The arm of a sprue picker travels on a carriage along a cantilevered rail, and the rail also swings the arm out level. Design the rail, without its tracks.

Heights are from the rail's middle, lengths from its root.
- Root bracket: a seat for a rail 42 mm deep, with three M8 screws at heights -36, 0 and 36.
- Two hardened round tracks, 10 mm across, at heights ±58.5, open to grooved rollers above and below. They must be held along their whole length.
- Two adjustable stops on the back, at height 18. Each has a tongue 7.8 mm wide and 2 high, and an M6 T-nut 12.8 wide and 4.4 thick.
- An end cap on two M8 screws.
- The carriage's middle works from 366 to 516 mm, and can be set 100 mm further out. The outer stop and its absorber then reach 750 mm.
- Load: 10 kg at the carriage, and 40 N m of twist when the arm is out, its tip 1,250 mm from the axis. Droop there matters.

300 a year, kept light.

Twist governs, because a small angle grows over 1,250 mm of arm. A closed box 120 × 42 mm with 2.4 mm walls has a torsion constant of about 660,000 mm⁴. The grooves, the slot and the track seats fold its walls inward, which leaves about 530,000 mm⁴. 40 N m over 516 mm then twists the rail 0.0015 rad, or 1.9 mm at the arm's tip. With the carriage set 100 mm further out, it is 0.0018 rad, or 2.2 mm.

The same section runs the full 796 mm and carries every lengthwise feature, so it is extruded in 6063-T6. The die forms the track seats, a T-slot at the back with an 8 mm mouth, two grooves in front, and three screw ports on 36 mm pitch. Walls behind the seats and slot keep the box closed.

A 10 mm track cannot drop into a seat that also holds it. The lips are extruded 10.4 mm apart and rolled in over the track to about 9.5 mm, which grips it all along without screws.

After sawing, the ports are tapped M8: three at the root, 24 mm deep, and two at the tip, 16 mm deep. Each front groove has a 6 mm opening near the tip.

The part in build123d (millimetres):

```python
"""Rail."""

from dataclasses import dataclass
from build123d import *

RIGHT = (1, 0, 0)
LEFT = (-1, 0, 0)
BACK = (0, 1, 0)
ON_BASE = (Align.CENTER, Align.CENTER, Align.MIN)
LEAD_IN = 0.5
PITCH = {3: 0.5, 4: 0.7, 5: 0.8, 6: 1, 8: 1.25, 10: 1.5, 12: 1.75, 16: 2}
RAIL_L = 796
RAIL_H = 120
RAIL_D = 42
RAIL_WALL = 2.4
RAIL_GROOVE, RAIL_GROOVE_Z, RAIL_PORT_PITCH, RAIL_PORT_BOSS = (8, 7), 43, 36, 13
TRACK_D, TRACK_Z, TRACK_RELIEF = 10, 58.5, (8.5, 3, 2)
T_SLOT_Z, T_SLOT_MOUTH, T_SLOT_LIP, T_SLOT_W, T_SLOT_D = 18, 8, 2.5, 14, 5
TRACK_MOUTH = 10.4  # between the lips as extruded
RAIL_VENT_D, RAIL_VENT_AT = 6, 5  # the openings at the outer end of the two grooves


def pointing(at, way, x_dir=None):
    return Plane(origin=at, z_dir=way, x_dir=x_dir).location


@dataclass(frozen=True)
class Bore:
    """A drilled, reamed or tapped hole. sink: the diameter and depth of its counterbore."""
    at: tuple
    into: tuple
    d: float
    depth: float
    kind: str = "drill"
    through: bool = False
    sink: tuple = (0, 0)
    pitch: float = 0

    @property
    def core(self):
        return round(self.d - self.pitch, 1)

    @property
    def drilled(self):
        return self.depth + (0 if self.through else 3 * self.pitch)

    @property
    def seat(self):
        """Where the head of its screw bears."""
        return pointing(Vector(self.at) + Vector(self.into) * self.sink[1], -Vector(self.into))


def tapped(size, at, into, depth, through=False, pitch=None, sink=(0, 0)):
    return Bore(at, into, size, depth, "tap", through, sink, pitch or PITCH[size])


def rod(d, at, way, length, mode=Mode.ADD):
    with Locations(pointing(at, way)):
        Cylinder(d / 2, length, align=ON_BASE, mode=mode)


def both(half):
    return (-half, half)


def spin(profile, place=Location(), mode=Mode.ADD):
    """Revolves (radius, z) points about the z of that place."""
    with BuildSketch(Plane.XZ) as section:
        Polygon(*profile, align=None)
    revolve(place * section.sketch, Axis(place.position, Plane(place).z_dir), mode=mode)


def cut_holes(holes):
    for hole in holes:
        if hole.sink[1]:
            rod(hole.sink[0], hole.at, hole.into, hole.sink[1], Mode.SUBTRACT)
        rod(hole.d, hole.at, hole.into, hole.depth, Mode.SUBTRACT)
        if hole.drilled > hole.depth:
            rod(hole.core, hole.at, hole.into, hole.drilled, Mode.SUBTRACT)
        if hole.kind == "ream":
            spin([(0, 0), (hole.d / 2 + LEAD_IN, 0), (hole.d / 2, LEAD_IN), (0, LEAD_IN)], pointing(hole.at, hole.into), Mode.SUBTRACT)


def outline(corners):
    """A flat shape from (u, v) corners; a third number rounds that corner."""
    with BuildSketch() as shape:
        Polygon(*[c[:2] for c in corners], align=None)
        for u, v, radius in (c for c in corners if len(c) > 2):
            fillet(shape.vertices().sort_by_distance((u, v, 0))[0], radius)
    return shape.sketch


RAIL_PORTS = (-RAIL_PORT_PITCH, 0, RAIL_PORT_PITCH)


def rail_section(rolled=True):
    """rolled: with the lips closed over the tracks."""
    half_d, half_h = RAIL_D / 2, RAIL_H / 2
    groove_w, groove_d = RAIL_GROOVE
    relief_y, relief_w, relief_d = TRACK_RELIEF
    groove_places = [(-half_d, z) for z in both(RAIL_GROOVE_Z)]
    track_places = [(0, z) for z in both(TRACK_Z)]
    with BuildSketch() as voids:
        Rectangle(RAIL_D - 2 * RAIL_WALL, RAIL_H - 2 * RAIL_WALL - 2 * relief_d)
        with Locations(*groove_places):
            Rectangle(2 * (groove_d + RAIL_WALL), groove_w + 2 * RAIL_WALL, mode=Mode.SUBTRACT)
        with Locations(*track_places):
            Circle(TRACK_D / 2 + RAIL_WALL, mode=Mode.SUBTRACT)
        with Locations(*[(0, z) for z in RAIL_PORTS]):
            Circle(RAIL_PORT_BOSS / 2, mode=Mode.SUBTRACT)
            Rectangle(RAIL_D, RAIL_WALL, mode=Mode.SUBTRACT)
        with Locations((half_d, T_SLOT_Z)):
            Rectangle(2 * (T_SLOT_LIP + T_SLOT_D + RAIL_WALL), T_SLOT_W + 2 * RAIL_WALL, mode=Mode.SUBTRACT)
    with BuildSketch() as section:
        RectangleRounded(RAIL_D, RAIL_H, 1.5)
        add(voids.sketch, mode=Mode.SUBTRACT)
        with Locations(*groove_places):
            RectangleRounded(2 * groove_d, groove_w, 1, mode=Mode.SUBTRACT)
        with Locations(*track_places):
            Circle(TRACK_D / 2, mode=Mode.SUBTRACT)
        for side in () if rolled else (-1, 1):
            add(outline([(y, side * z) for y, z in ((TRACK_D / 2, TRACK_Z), (TRACK_MOUTH / 2, half_h), (-TRACK_MOUTH / 2, half_h), (-TRACK_D / 2, TRACK_Z))[::side]]), mode=Mode.SUBTRACT)
        with Locations(*[(y, z) for y in both(relief_y) for z in both(half_h)]):
            RectangleRounded(relief_w, 2 * relief_d, 1, mode=Mode.SUBTRACT)
        with Locations(*[(0, z) for z in RAIL_PORTS]):
            Circle(RAIL_TAPS[0].core / 2, mode=Mode.SUBTRACT)
        with Locations((half_d, T_SLOT_Z)):
            Rectangle(2 * T_SLOT_LIP + 2, T_SLOT_MOUTH, mode=Mode.SUBTRACT)
        with Locations((half_d - T_SLOT_LIP - T_SLOT_D / 2, T_SLOT_Z)):
            RectangleRounded(T_SLOT_D, T_SLOT_W, 0.5, mode=Mode.SUBTRACT)
    return section.sketch


RAIL_TAPS = [*[tapped(8, (0, 0, z), LEFT, 24) for z in RAIL_PORTS], *[tapped(8, (-RAIL_L, 0, z), RIGHT, 16) for z in both(RAIL_PORT_PITCH)]]
RAIL_VENTS = [Bore((RAIL_VENT_AT - RAIL_L, RAIL_GROOVE[1] - RAIL_D / 2, z), BACK, RAIL_VENT_D, RAIL_WALL, through=True) for z in both(RAIL_GROOVE_Z)]
rolled = True

with BuildPart() as part:
    extrude(Plane.YZ * rail_section(rolled), RAIL_L, dir=LEFT)
    cut_holes(RAIL_TAPS + RAIL_VENTS)

result = part.part
```
